Sixty a year of a very small part, which limits the stroke of a telescoping tube in a medical crawler and passes on the pull when the robot is hauled out.

It is fixed on a soft tube of 2.6 mm diameter and travels 13 mm with it. Take the tube's axis as datum. The guide bore is 4.2 mm across, with a slot 2.5 mm wide to one side that reaches 3.05 mm from the axis. In front is a shoulder with a 2.8 mm hole, behind is a flat ring, 15.5 mm apart; the guide covers the first 13.5 mm.

A cord of 0.3 mm lies on the tube, 1.5 mm from the axis on the slot's side. It comes from the front, through a notch in the edge of the shoulder's hole, 0.4 mm wide and reaching 1.7 mm from the axis, and ends at your part. In a rescue it pulls forward with 5 N, while the shoulder holds your part back. It runs dry, and must not tilt and jam.

A 13 mm travel in 15.5 mm makes the collar 2.5 mm long. Its outline follows the guide with 0.3 mm less: 3.9 mm round, with a lug 2.2 mm wide that reaches 2.9 mm. The lug, still 0.5 mm inside the guide at rest, keeps it from turning.

The cord passes through a 0.4 mm notch that opens into the bore. Its knot sits in a pocket 1 mm wide and 1 mm deep in the rear face, where it can be potted. A pull draws the knot into the collar and the collar flat onto the shoulder, so the rescue load doesn't depend on the glue on the tube. On roughly 5.5 mm² of contact, 5 N makes about 1 MPa.

The 2.7 mm bore leaves 0.1 mm for glue on the tube. Walls round bore and pocket are 0.6 mm. The front edge is chamfered to enter the guide.

I print it in biocompatible resin with the pocket upward.

CAD program (CadQuery, mm):

```python
"""Stop collar. X runs backward along the tube's axis from the collar's front face, and the lug points to -Y.
Glued on the tool channel, the soft tube, where its coat is stripped. The head cord's knot is potted in the lug, and draws the collar straight against the hub's shoulder."""

import math
import cadquery as cq

LEAD_IN = 0.3
CORD_NOTCH = 0.4
KNOT_ROOM = 1
CORD_ANGLE = 0
HEAD_CORD_R = 1.5
STOP_D, STOP_BORE, STOP_LENGTH, LUG_D, LUG_R = 3.9, 2.7, 2.5, 2.2, 1.8


def polar(r, angle):
    return r * math.cos(math.radians(angle)), r * math.sin(math.radians(angle))


def from_behind(angle):
    """Turns an angle seen from the front into one seen from behind, as the sketches here are."""
    return 180 - angle


def cord_notch(angle):
    """The head cord's way beside the tool channel, too narrow for its knots."""
    return cq.Sketch().push([polar(HEAD_CORD_R / 2, angle)]).slot(HEAD_CORD_R, CORD_NOTCH, angle=angle)


def keyhole(gap=0):
    """The outline of the stop collar with its lug, and of the bore in which it runs."""
    angle = from_behind(CORD_ANGLE)
    return (
        cq.Sketch()
        .circle((STOP_D + gap) / 2)
        .push([polar(LUG_R / 2, angle)])
        .slot(LUG_R, LUG_D + gap, angle=angle)
        .reset()
        .clean()
    )


bore = cq.Workplane("YZ").circle(STOP_BORE / 2).extrude(STOP_LENGTH)
notch = cq.Workplane("YZ").placeSketch(cord_notch(from_behind(CORD_ANGLE))).extrude(STOP_LENGTH)
knot_room = (
    cq.Workplane("YZ", origin=(STOP_LENGTH, 0, 0))
    .center(*polar(LUG_R / 2, from_behind(CORD_ANGLE)))
    .slot2D(LUG_R + KNOT_ROOM, KNOT_ROOM, from_behind(CORD_ANGLE))
    .extrude(-KNOT_ROOM)
)

collar = (
    cq.Workplane("YZ")
    .placeSketch(keyhole())
    .extrude(STOP_LENGTH)
    .faces("<X")
    .edges()
    .chamfer(LEAD_IN / 2)
    .cut(bore)
    .cut(notch)
    .cut(knot_room)
)

result = collar
```
